The hose joint of a pool cleaner ends in a soft cuff, stretched over a 40 mm spigot, and something must squeeze it there so that it stays on under a 100 N pull. The cuff is 43.5 mm outside and 38 mm inside before it is stretched. Measured from its mouth, it has a free groove from 13.5 to 17.7 mm between two ribs 1.3 mm high, and the spigot's 41 mm barb begins under it at 17.6 mm. The spigot has tapered to 39.4 mm there, and the barb's steep face rises 0.8 mm from it within 0.3 mm of length. The owner's hands and the pool floor's lining come near, so nothing may stick out; the squeeze must last as the cuff relaxes in water of 0 to 45 °C. The yearly need is 20,000.

A soft cuff creeps, so a clamp that is tightened once goes slack. A spring follows it, which is why this is a coil of spring wire with no screw to tighten or to catch on anything.

The wire is 1 mm thick and makes two close turns. One turn would leave a gap at its ends where the cuff is not squeezed; two cover the whole round. At a pitch of 1.1 mm they take up about 3.2 mm, which fits the 4.2 mm groove and lies wholly behind the barb. The cuff would have to drag the ring over the barb to come off, but the ring's ends are free, so it can open.

It is drawn as it sits on the cuff, opened by 120°. There it measures 43.2 mm inside, 0.3 mm less than the cuff before stretching, so it grips harder still once the cuff is on the spigot. Wire this thin stays below the tops of the ribs.

Free, the ring is wound to 36.9 mm inside, with 2⅓ turns. On the spigot the cuff swells to 44.7 mm and opens the ring by 7.8 mm, which bends the wire with 80 N mm. At a radius of 22.9 mm that is a tension of 3.5 N, and over the 1.9 turns that are left a squeeze of 42 N all round. The barb's face turns this into about 110 N of hold even without friction, which is more than the 100 N pull. The cuff's own grip is not counted, as it fades when the cuff creeps. A pull test on a warm, aged cuff has to confirm it.

Stainless 301 is a good spring, but salt water will attack it in time. Many pools are salted, so the ring is wound from 316 spring wire, which resists salt far better. This wire is a little less stiff, at 180 GPa, which the sums above allow for. It is also less strong, at about 1,500 MPa, but on the spigot the ring bends it to only about 810 MPa.

The model, in build123d:

```python
"""Cuff ring, drawn opened by 120 degrees, as it sits on the cuff; free, it is wound to 36.9 mm inside with 2 1/3 turns. The origin is its middle, which sits 15.6 mm from the cuff's mouth; z runs along the cuff, away from the mouth."""

import functools
from build123d import *

CUFF_D = 43.5
HOSE_CUFF_D = 46.5
CUFF_WIRE = 1.0  # stainless 316 spring wire, for salted pools
CUFF_RING_R, HOSE_RING_R = ((d + CUFF_WIRE) / 2 - 0.15 for d in (CUFF_D, HOSE_CUFF_D))
CUFF_RING_PITCH = CUFF_WIRE + 0.1


def wire_ring(radius):
    """Two close turns of wire that squeeze a cuff."""
    pitch = CUFF_RING_PITCH
    with BuildPart() as ring:
        with BuildLine():
            coil = Helix(pitch, 2 * pitch, radius, center=(0, 0, -pitch))
        with BuildSketch(Plane(coil @ 0, z_dir=coil % 0)):
            Circle(CUFF_WIRE / 2)
        sweep(is_frenet=True)
    return ring.part


@functools.cache
def make_cuff_ring():
    return wire_ring(CUFF_RING_R)


result = make_cuff_ring()
```
